A humanoid's chest shell has to come off by hand for every battery change and stay on when the robot stumbles. It hangs on four ball studs in the torso; this is the piece on the shell that grips a stud. We make 40 a year.

Measured from its seat in the shell, toward the torso: the stud's 8 mm ball has its centre at 19 mm, its 4 mm neck runs on behind, and its hexagon begins at 25 mm. An M3 screw comes through the shell on the same axis and reaches 6 mm in. The seat is the end of a round boss of 12 mm diameter inside the shell.

A catch should let go at 10 to 20 N, many hundreds of times. Dry indoor use.

The grip has to spring open and close again for years, which suits nylon. At 40 a year a mould doesn't pay, so the catch is sintered from PA12 powder.

It is an 11 mm cylinder, 23.5 mm long, which ends 1.5 mm short of the stud's hexagon. A round socket takes the ball. The throat in front of it is 7.2 mm wide, so each side must yield 0.4 mm to let the ball through. Two crossed slits, 1 mm wide and 16 mm long, divide the cylinder into four fingers that can do that. A cone widens the mouth to 9.2 mm and guides the ball in when the shell is a little off.

At the other end a 4 mm hole takes a threaded M3 insert, because a screw straight into nylon would work loose. I expect about 15 N of pull; that is to be tested on printed pieces.

The model, in build123d:

```python
"""Shell catch. Screwed into the chest shell; its four fingers close behind a ball stud."""

from build123d import *

INSERT_D, INSERT_LENGTH = 4, 6
BALL_D = 8
CATCH_D, CATCH, CATCH_SEAT, CATCH_BARB = 11, 23.5, 19, 0.4  # about 15 N pulls one off its ball
LATCH_SLIT = 1
X, Y, Z = Vector(1, 0, 0), Vector(0, 1, 0), Vector(0, 0, 1)
ON_FLOOR = (Align.CENTER, Align.CENTER, Align.MIN)
HANGING = (Align.CENTER, Align.CENTER, Align.MAX)


def at(point, z=Z, x=None):
    """A place with its z axis along z."""
    return Plane(point, x_dir=x or (Y if abs(Vector(z).X) > 0.9 else X), z_dir=z).location


def outline(corners, radius=3):
    with BuildSketch(mode=Mode.PRIVATE) as sketch:
        turning = sum(a[0] * b[1] - a[1] * b[0] for a, b in zip(corners, [*corners[1:], corners[0]]))
        Polygon(*(corners if turning > 0 else corners[::-1]), align=None)
        if radius:
            fillet(sketch.vertices(), radius)
    return sketch.sketch


def turned(corners, mode=Mode.ADD):
    """Revolves (diameter, z) corners about z; a third number chamfers that corner."""
    points, spots = [], [Vector(c[0] / 2, c[1]) for c in corners]
    for k, (corner, spot) in enumerate(zip(corners, spots)):
        beside = (spots[k - 1], spots[(k + 1) % len(spots)])
        points += [spot + (other - spot).normalized() * corner[2] for other in beside] if len(corner) > 2 else [spot]
    revolve(Plane.XZ * outline([(p.X, p.Y) for p in points], 0), Axis.Z, mode=mode)


def bores(points, out, d, depth):
    with Locations(*[at(p, out) for p in points]):
        Cylinder(d / 2, depth, align=HANGING, mode=Mode.SUBTRACT)


throat = BALL_D - 2 * CATCH_BARB
with BuildPart() as catch:
    turned([(0, 0), (CATCH_D, 0), (CATCH_D, CATCH), (CATCH_D - 1.8, CATCH), (throat, CATCH - 2), (throat, CATCH_SEAT), (0, CATCH_SEAT)])
    with Locations((0, 0, CATCH_SEAT)):
        Sphere(BALL_D / 2 + 0.02, mode=Mode.SUBTRACT)
    with Locations((0, 0, INSERT_LENGTH + 1.5)), PolarLocations(0, 2, angular_range=180):
        Box(CATCH_D + 1, LATCH_SLIT, CATCH, align=ON_FLOOR, mode=Mode.SUBTRACT)
    bores([(0, 0, 0)], -Z, INSERT_D, INSERT_LENGTH + 2)

result = catch.part
```
